Purpose: to keep powder in at the joint between two hopper sections, which an operator opens every day by a hand lever.

- Each section ends in a flat ring face from radius 123.5, the hopper's bore, to 134.5. When shut, the faces stand 3 mm apart.
- Each ring's outside is a cylinder of radius 134.5, straight for at least 4 mm from its face.
- The clamp band round the joint has an inside radius of 136, and leaves 6.4 free above and below the middle plane there.
- Until the band is on, the sections have no other means of lining up.
- The lever should close with less than 100 N by hand.
- Food powders, wet wiping, 10 to 40 °C. No groove at the bore may collect powder.
- It must stay on one section while the other is lifted off.

120 a year.

The gasket has two jobs, sealing and centring, and I give each its own part of the section.

A bead at the bore, 3 wide and 3.53 high when free, is squeezed by 15% to the 3 mm gap. It starts at radius 123.5, flush with the hopper's wall, so no groove is left. Outside it the web is only 2.4 thick and touches neither face. The lever therefore squeezes a 3 mm band of rubber and not the whole 11 mm face, which keeps the hand force down.

At the outside stands a lip 1.4 thick and 9 high. It reaches 3 mm over each ring, lines both up, and holds the gasket in place when the joint is open. It ends at 135.9, just inside the band.

EPDM takes the wet cleaning. A ring with this section is pressed in a two-part mould, parted at mid-height so that flash stays off the sealing faces.

The model, in OpenSCAD:

```openscad
// Rim gasket.

$fn = 360;

THIN = 1.52;
HOPPER_R = 125;
RIM_R = 134.5;
RIM_GASKET = 3;
RIM_BEAD = 3;
RIM_WEB = 2.4;
RIM_LIP = 1.4;
SQUEEZE = 0.15;  // gaskets are drawn at their free thickness, of which the clamps take this share
eps = 0.01;

// rectangle from radius r outwards, centred on the gasket's mid-plane
module band(r, width, height) {
    translate([r, -height / 2])
        square([width, height]);
}

rotate_extrude() {
    // only the bead at the bore is squeezed; the lips centre both rims
    band(HOPPER_R - THIN, RIM_BEAD, RIM_GASKET / (1 - SQUEEZE));
    band(HOPPER_R - THIN, RIM_R - HOPPER_R + THIN + eps, RIM_WEB);
    band(RIM_R, RIM_LIP, 3 * RIM_GASKET);
}
```
